A tilting housing carries a 100 mm rotary table and its worm drive among chips and oil; 1,500 are needed yearly. From the table's axis at the sliding face (y back, z up), the table loads a ring of 25 to 50 mm radius with 200 N, and below it turn a 50 mm hub, a 47.7 mm wheel to z -21.5, a 32 mm bearing that only centres, to z -33, and a 44 mm flange below z -36; a 24 mm worm sleeve enters 30 mm behind the axis at z -17, 24° off x. A 12 mm pin along y at x -51, z -30.5 hinges it to a base that stops it, flat and upright, 10.5 mm below the pin; an M8 bolt 26 mm from the pin clamps its front (y -50) with 9.4 kN, and two M5 screws that hold the sleeve, a lock screw, grease nipple and tilt pointer fit it.

The housing is a box with bores in three directions, which sand-cast iron gives in one piece, with 1° of draft and stock on the machined faces. Top face and bearing seat are cut together, so the table turns square to the face it slides on. The seat's floor is 0.4 mm below the bearing; the bearing therefore cannot lift the table off its ring. The 50 mm gear pocket breaks into the 24 mm sleeve bore, and there the worm meets the wheel. The nipple's hole opens into that bore behind the mesh, and a 3 mm hole in the pocket's floor lets old grease out. The hinge bore lies 10.5 mm from both the underside and the left side, so either face lands on the base's stop. The edge between them is rounded to 12 mm radius, because a square corner would reach √(10.5² + 10.5²) = 14.8 mm from the pin and strike the base. The clamp bolt's hole is threaded for 16 mm, two diameters of the bolt.

The model, in build123d:

```python
"""Body."""

import math
from functools import cache
from build123d import *

DRAFT, STOCK = 1, 2  # sand castings: degrees of draft, and metal left for machining
EDGE = 0.5
DRILL_POINT = 0.18  # length of a 140 degree point, as a share of the diameter
PITCH = {3: 0.5, 4: 0.7, 5: 0.8, 6: 1, 8: 1.25, 14: 1}  # metric threads
PLATE_R = 5
CAST_R = 2
PAD_Z = 13
PIVOT_X = -51
PIVOT_Z = 23.5
PIVOT_D = 12
ARC_R = 26
ZERO_ANGLE = -4  # clamp bolt and pointer about the pivot, with the table flat
BODY_H, BODY_LEFT, BODY_R, BODY_BACK, HEEL_R = 41, -61.5, 50, 51, 12
FOOT_H, CORNER_ANGLE, CORNER_AT, CORE_D = 12, -40, 51, 24
POCKET_D, POCKET_H = 50, 23  # gear pocket
BEARING_SEAT = 32.01
SEAT_FLOOR, LIP_D, RECESS_D, RECESS_Z = -33.4, 28, 48, -36  # the lip stays clear of the outer ring
NIPPLE_X, NIPPLE_TAP_L, NIPPLE_HOLE_L = -15, 7.5, 14  # grease nipple DIN 71412 A M6 behind the mesh
NIPPLE_D = 6
DRAIN_R, DRAIN_ANGLE, DRAIN_D = 21.5, -60, 3  # old grease leaves over the flange
WORM_ANGLE, CENTRES, WORM_Z = 24, 30, -16
CRANK_FACE, BOSS_SIDE, WORM_BORE_L = 55, 19, 68  # along and beside the worm's axis
LOCK_ANGLE, LOCK_Z, LOCK_TAP_L = -45, -5.5, 16
CLAMP_TAP_L, POINTER_R, SMALL_TAP_L = 16, 46, 6
INDEX_ANGLE, INDEX_L, MARK_W, MARK_H = 40, 3, 1, 0.3  # the index meets a long tick when the slots are square
TABLE_D = 100
SEAT_D = 36
SLEEVE_D = 24
ECCENTRIC = 1
GROOVE_AT = 46
SLEEVE_CLAMP_AT = 35
BODY_Z = PAD_Z + BODY_H
UP = (Align.CENTER, Align.CENTER, Align.MIN)


def polar(radius, angle):
    return radius * math.cos(math.radians(angle)), radius * math.sin(math.radians(angle))


def radial(angle, radius, z):
    """A place on a round wall, with its z axis pointing outward."""
    return Rot(Z=angle) * Pos(radius, 0, z) * Rot(Y=90)


def about_pivot(radius, angle, y):
    """A place on a plane across the pivot pin, with z toward the front and x away from the pin; heights count from the base's floor, 54 mm below the sliding face."""
    return Pos(PIVOT_X, y, PIVOT_Z) * Rot(X=90) * Rot(Z=angle) * Pos(radius, 0)


def on_worm(along):
    """A place on the worm's axis in the body, with z toward the handwheel and y up."""
    return Rot(Z=WORM_ANGLE) * Location(Plane((along, CENTRES, WORM_Z), x_dir=(0, 1, 0), z_dir=(1, 0, 0)))


def on_boss(along):
    """A place on the boss's side, level with the sleeve's axis, with z outward."""
    return on_worm(along) * Pos(BOSS_SIDE, -ECCENTRIC) * Rot(Y=90)


def section(*points, plane=Plane.XZ):
    with BuildSketch(plane) as sketch:
        Polygon(*points, align=None)
    return sketch.sketch


def drilled(d, length, core, depth):
    """A reamed or threaded hole down from z = 0, with its core hole drilled further."""
    with BuildPart() as hole:
        revolve(section((0, 1), (d / 2, 1), (d / 2, -length), (core / 2, -length), (core / 2, -depth), (0, -depth - core * DRILL_POINT)), Axis.Z)
    return hole.part


def tapped(d, thread, depth=None):
    return drilled(d, thread, d - PITCH[d], depth or thread + 3 * PITCH[d])


def body_outline(rounded):
    """The casting at its parting, with stock on the left, front, right and crank faces."""
    side, turn = BODY_R + STOCK + 1, Rot(Z=WORM_ANGLE)
    across, along = polar(1, CORNER_ANGLE), polar(1, WORM_ANGLE)
    face, boss = CRANK_FACE + STOCK + 1, CENTRES + BOSS_SIDE
    corner = ((CORNER_AT + side * across[1]) / across[0], -side)
    with BuildSketch() as outline:
        Polygon((BODY_LEFT - STOCK - 1, BODY_BACK), (BODY_LEFT - STOCK - 1, -side), corner,
                (side, (CORNER_AT - side * across[0]) / across[1]), (side, (face - side * along[0]) / along[1]),
                (turn * Pos(face, boss)).position, (turn * Pos((BODY_BACK - boss * along[0]) / along[1], boss)).position, align=None)
        fillet(outline.vertices().sort_by_distance((*corner, 0))[0], side if rounded else CAST_R + 1)
        fillet(outline.vertices().sort_by_distance((0, BODY_BACK, 0))[0], 4 * PLATE_R)
    return outline.sketch


@cache
def body_casting():
    parting = Plane.XY.offset(-BODY_H - STOCK)
    with BuildPart() as casting:
        extrude(parting * body_outline(True), amount=BODY_H + 2 * STOCK, taper=DRAFT)
        extrude(parting * body_outline(False), amount=FOOT_H + STOCK, taper=DRAFT)
        with Locations(parting):
            Cone(CORE_D / 2 - 2, CORE_D / 2, BODY_H + 2 * STOCK, align=UP, mode=Mode.SUBTRACT)
    return casting.part


def on_front(radius):
    return Pos(Z=-BODY_Z) * about_pivot(radius, ZERO_ANGLE, -BODY_R)


NIPPLE = Pos(NIPPLE_X, BODY_BACK, WORM_Z) * Rot(X=-90)

with BuildPart() as body:
    add(body_casting())
    with Locations((BODY_LEFT, -BODY_R, -BODY_H)):
        Box(BODY_R - BODY_LEFT, 3 * BODY_R, BODY_H, align=Align.MIN, mode=Mode.INTERSECT)
    split(bisect_by=Plane(on_worm(CRANK_FACE)), keep=Keep.BOTTOM)
    with BuildSketch(Plane.XZ) as heel:
        with Locations((BODY_LEFT, -BODY_H)):
            Rectangle(2 * HEEL_R, 2 * HEEL_R)
        with Locations((BODY_LEFT + HEEL_R, HEEL_R - BODY_H)):
            Circle(HEEL_R, mode=Mode.SUBTRACT)
    extrude(amount=2 * BODY_R, both=True, mode=Mode.SUBTRACT)
    revolve(section((0, 0), (POCKET_D / 2 + EDGE, 0), (POCKET_D / 2, -EDGE), (POCKET_D / 2, -POCKET_H), (BEARING_SEAT / 2 + EDGE, -POCKET_H),
                    (BEARING_SEAT / 2, -POCKET_H - EDGE), (BEARING_SEAT / 2, SEAT_FLOOR), (LIP_D / 2, SEAT_FLOOR), (LIP_D / 2, RECESS_Z),
                    (RECESS_D / 2, RECESS_Z), (RECESS_D / 2, -BODY_H), (0, -BODY_H)), Axis.Z, mode=Mode.SUBTRACT)
    with Locations(polar(DRAIN_R, DRAIN_ANGLE)):
        Hole(DRAIN_D / 2)
    add(on_worm(CRANK_FACE) * Pos(0, -ECCENTRIC) * drilled(SLEEVE_D, WORM_BORE_L, SLEEVE_D - 0.4, WORM_BORE_L + 1), mode=Mode.SUBTRACT)
    with Locations(on_boss(GROOVE_AT), on_boss(SLEEVE_CLAMP_AT)):
        Hole(5 / 2, BOSS_SIDE)
    with Locations(on_front(0)):
        CounterSinkHole(PIVOT_D / 2, PIVOT_D / 2 + EDGE, counter_sink_angle=90)
    add([on_front(ARC_R) * tapped(8, CLAMP_TAP_L), on_front(POINTER_R) * tapped(3, SMALL_TAP_L), NIPPLE * tapped(NIPPLE_D, NIPPLE_TAP_L, NIPPLE_HOLE_L),
         radial(LOCK_ANGLE, BODY_R, LOCK_Z) * tapped(5, LOCK_TAP_L, BODY_R - SEAT_D / 2)], mode=Mode.SUBTRACT)
    with BuildSketch():
        with PolarLocations(TABLE_D / 2 + MARK_W + INDEX_L / 2, 1, INDEX_ANGLE):
            SlotCenterToCenter(INDEX_L, MARK_W)
    extrude(amount=-MARK_H, mode=Mode.SUBTRACT)

result = body.part
```
